When a small helicopter lands, something must stop its rotor and mast, about 4 kg, from dropping through the upper bearing; at 5 g that is 200 N. The mast is 15 mm thick for 15 mm above the bearing's upper face and thinner beyond, and the part turns with it at 1,340 rpm. The bearing's inner ring is 19 mm across. Around it the standing deck has a 24 mm hole whose rim rises 3 mm above the bearing face. The swashplate comes down to 18 mm above that face. The part must come off for service, and 40 are needed a year.

A ring turned from 6061 bar slides down the mast on a 15.03 mm bore and rests on the bearing.

Its foot is 19 mm across for the first 4 mm, so it touches only the turning inner ring and passes through the deck's 24 mm hole. Above that it widens to 26 mm, 1 mm clear of the deck's rim, which leaves a 5.5 mm wall for threads. The height of 14 mm stays on the thick part of the mast and under the swashplate.

One radial M4 set screw, 9 mm up, holds it. Tightened to 1.5 N m it presses with 1,500 / (0.2 × 4) = 1.9 kN. With a friction of 0.15 at the screw and at the opposite wall, it resists about 560 N against the 200 N of a landing. It also loosens with one key.

CAD program (CadQuery, mm):

```python
"""Mast collar."""

import cadquery as cq

LEAD_IN = 0.4
MAST_THICK = 15

collar = (
    cq.Workplane("XY")
    .circle(19 / 2)
    .extrude(4)
    .faces(">Z")
    .workplane()
    .circle(26 / 2)
    .extrude(10)
    # outer corners
    .edges(cq.selectors.RadiusNthSelector(-1))
    .chamfer(LEAD_IN)
    .faces("<Z")
    .edges()
    .chamfer(LEAD_IN)
    # mast bore
    .faces(">Z")
    .workplane()
    .hole(MAST_THICK + 0.03)
    .edges(cq.selectors.RadiusNthSelector(0))
    .chamfer(LEAD_IN)
)

# radial hole through one wall
hole = cq.Workplane("YZ", origin=(13, 0, 9)).circle(4 / 2).extrude(-7)

result = collar.cut(hole)
```
